The fixed outer body of a robot joint reducer. Heights count from the unit's output face.
- Forty 6 mm pins on a 140 mm circle react the output torque, 3,920 N m at worst. They lie between heights 23 and 45, and lobed discs inside them sweep to radius 69.6.
- Two bearing rings, 148.06 mm outside and 10 tall, press in with their backs at heights 23 and 45. They bring a tilting moment of up to 4,300 N m.
- A 150 mm lip seal fills heights 0.5 to 10.5.
- The robot's link has 160 H7 bores on both sides, sixteen M8 bolts on a 175 mm circle, one spare bolt midway between two, and an 8 mm dowel midway between two others, 90° from the spare.
- An O-ring of 2.62 mm cord seals the input-side bore.
- Room: 210 mm across; gears turn above height 67.
- 8,000 a year.

The pins need firm backing and the seats must stay round, so I forge a ring in 42CrMo4, temper it, turn it and grind the seats.

The bore is 140 mm, so each pin lies half sunk and the discs clear the steel by 0.4 mm. The grooves start as whole holes, which the bore then opens. They end at radius 73, 1 mm short of the ring seats.

A flange 19 mm thick and 189 mm across surrounds most of the pins' length, with 10 mm of steel between groove and bolt hole. Away from it the body is a 160 mm spigot, with 6 mm of wall round the rings and 5 mm round the seal. The O-ring groove is 2 mm deep, which squeezes the cord by 0.6 mm and leaves 4 mm of wall. Undercuts at both spigot roots let the grinding wheel run out, so the links seat flat on the flange.

The model, in FreeCAD:

```python
"""Case."""

import math
import FreeCAD as App
import Part
from FreeCAD import Vector

EDGE = 0.5  # broken edges and lead-ins
FINE_EDGE = 0.3
MID_Z = 34  # the plane between the two discs
PINS = 40
PIN_D = 6
PIN_CIRCLE = 140
PIN_ZONE = 22  # between the case's two shoulders
CASE_Z0, CASE_Z1 = 0.5, 63
FLANGE_Z0, FLANGE_Z1 = 25.5, 44.5
FLANGE_D = 189
SPIGOT_D = 160 - 0.02  # h7, both sides
SPIGOT_LEAD = 1
FLANGE_EDGE = 1
SPIGOT_UNDERCUT = 0.3, 2.5, 1.1, 0.8  # DIN 509 E at both roots: depth, width, ramp, radius
ORING_Z0, ORING_Z1, ORING_ROOT = 56, 59.5, 156  # groove for the installer's O-ring of 2.62 cord
MOUNT_HOLES, MOUNT_CIRCLE, MOUNT_D = 16, 175, 9  # M8 clearance, ISO 273
SPARE_ANGLE = -180 / MOUNT_HOLES  # one more hole between two bolts
LOCATOR_ANGLE, LOCATOR_D = SPARE_ANGLE - 90, 8  # H7, for the host's dowel
RING_D = 148  # seats of the main bearing rings
SEAL_D, SEAL_WIDTH, SEAL_Z = 150, 10, CASE_Z0  # pressed in flush
SEAL_LEAD, SEAL_RAMP = 0.7, 2  # depth and length of the bore's lead-in
SHOULDER_Z0, SHOULDER_Z1 = MID_Z - PIN_ZONE / 2, MID_Z + PIN_ZONE / 2


def polar(r, angle):
    return r * math.cos(math.radians(angle)), r * math.sin(math.radians(angle))


def rims(part, *circles):
    """The part's round edges about its z axis, each given as (diameter, height)."""
    rounds = [e for e in part.Edges if isinstance(e.Curve, Part.Circle) and math.hypot(e.Curve.Center.x, e.Curve.Center.y) < 1e-4]
    return [e for e in rounds if any(abs(2 * e.Curve.Radius - d) < 1e-3 and abs(e.Curve.Center.z - z) < 1e-3 for d, z in circles)]


def mouths(part, d, *heights):
    """The edges of all holes of one diameter at these heights."""
    rounds = [e for e in part.Edges if isinstance(e.Curve, Part.Circle)]
    return [e for e in rounds if abs(2 * e.Curve.Radius - d) < 1e-3 and any(abs(e.Curve.Center.z - z) < 1e-3 for z in heights)]


def profile(*points):
    """Straight edges through points (r, z)."""
    return Part.makePolygon([Vector(r, 0, z) for r, z in points]).Edges


def undercut(d, shoulder, way, depth, width, ramp, radius):
    """Outline of a grinding wheel's run-out on diameter d, upwards, at a shoulder; way: +1 above it, -1 below."""
    root = d / 2 - depth
    sweep = math.acos((radius - depth) / radius)  # the part of the root's round that lies within d

    def on_round(a):
        return Vector(root + radius - radius * math.cos(a), 0, shoulder + way * (radius - radius * math.sin(a)))

    start = on_round(sweep)
    edges = [
        *profile((d / 2, shoulder), (d / 2, start.z)),
        Part.Arc(start, on_round(sweep / 2), on_round(0)).toShape(),
        *profile((root, shoulder + way * radius), (root, shoulder + way * (width - ramp)), (d / 2, shoulder + way * width)),
    ]
    return edges[::way]


MOUNT_SPOTS = [polar(MOUNT_CIRCLE / 2, a) for a in (SPARE_ANGLE, *(360 * k / MOUNT_HOLES for k in range(MOUNT_HOLES)))]
PIN_SPOTS = [polar(PIN_CIRCLE / 2, 360 * k / PINS) for k in range(PINS)]

seal_seat = SEAL_Z + SEAL_WIDTH
undercut_width = SPIGOT_UNDERCUT[1]
outline = [
    *profile((SPIGOT_D / 2, FLANGE_Z0), (FLANGE_D / 2, FLANGE_Z0), (FLANGE_D / 2, FLANGE_Z1), (SPIGOT_D / 2, FLANGE_Z1)),
    *undercut(SPIGOT_D, FLANGE_Z1, 1, *SPIGOT_UNDERCUT),
    *profile(
        (SPIGOT_D / 2, FLANGE_Z1 + undercut_width), (SPIGOT_D / 2, ORING_Z0), (ORING_ROOT / 2, ORING_Z0),
        (ORING_ROOT / 2, ORING_Z1), (SPIGOT_D / 2, ORING_Z1), (SPIGOT_D / 2, CASE_Z1), (RING_D / 2, CASE_Z1),
        (RING_D / 2, SHOULDER_Z1), (PIN_CIRCLE / 2, SHOULDER_Z1), (PIN_CIRCLE / 2, SHOULDER_Z0), (RING_D / 2, SHOULDER_Z0),
        (RING_D / 2, seal_seat), (SEAL_D / 2, seal_seat), (SEAL_D / 2, CASE_Z0 + SEAL_RAMP),
        (SEAL_D / 2 + SEAL_LEAD, CASE_Z0), (SPIGOT_D / 2, CASE_Z0), (SPIGOT_D / 2, FLANGE_Z0 - undercut_width)),
    *undercut(SPIGOT_D, FLANGE_Z0, -1, *SPIGOT_UNDERCUT),
]
section = Part.Face(Part.Wire(outline))
case = section.revolve(Vector(0, 0, 0), Vector(0, 0, 1), 360)
case = case.makeChamfer(SPIGOT_LEAD, rims(case, (SPIGOT_D, CASE_Z1)))
case = case.makeChamfer(FLANGE_EDGE, rims(case, (FLANGE_D, FLANGE_Z0), (FLANGE_D, FLANGE_Z1)))
case = case.makeChamfer(EDGE, rims(case, (SPIGOT_D, CASE_Z0), (RING_D, CASE_Z1)))
case = case.makeChamfer(FINE_EDGE, rims(case, (RING_D, seal_seat), (SPIGOT_D, ORING_Z0), (SPIGOT_D, ORING_Z1)))

# pin grooves
case = case.cut([Part.makeCylinder(PIN_D / 2, PIN_ZONE, Vector(x, y, SHOULDER_Z0)) for x, y in PIN_SPOTS])

flange_width = FLANGE_Z1 - FLANGE_Z0
holes = [Part.makeCylinder(MOUNT_D / 2, flange_width, Vector(x, y, FLANGE_Z0)) for x, y in MOUNT_SPOTS]
holes.append(Part.makeCylinder(LOCATOR_D / 2, flange_width, Vector(*polar(MOUNT_CIRCLE / 2, LOCATOR_ANGLE), FLANGE_Z0)))
case = case.cut(holes).removeSplitter()
case = case.makeChamfer(FINE_EDGE, mouths(case, MOUNT_D, FLANGE_Z0, FLANGE_Z1) + mouths(case, LOCATOR_D, FLANGE_Z0, FLANGE_Z1))

result = case
Part.show(result)
```
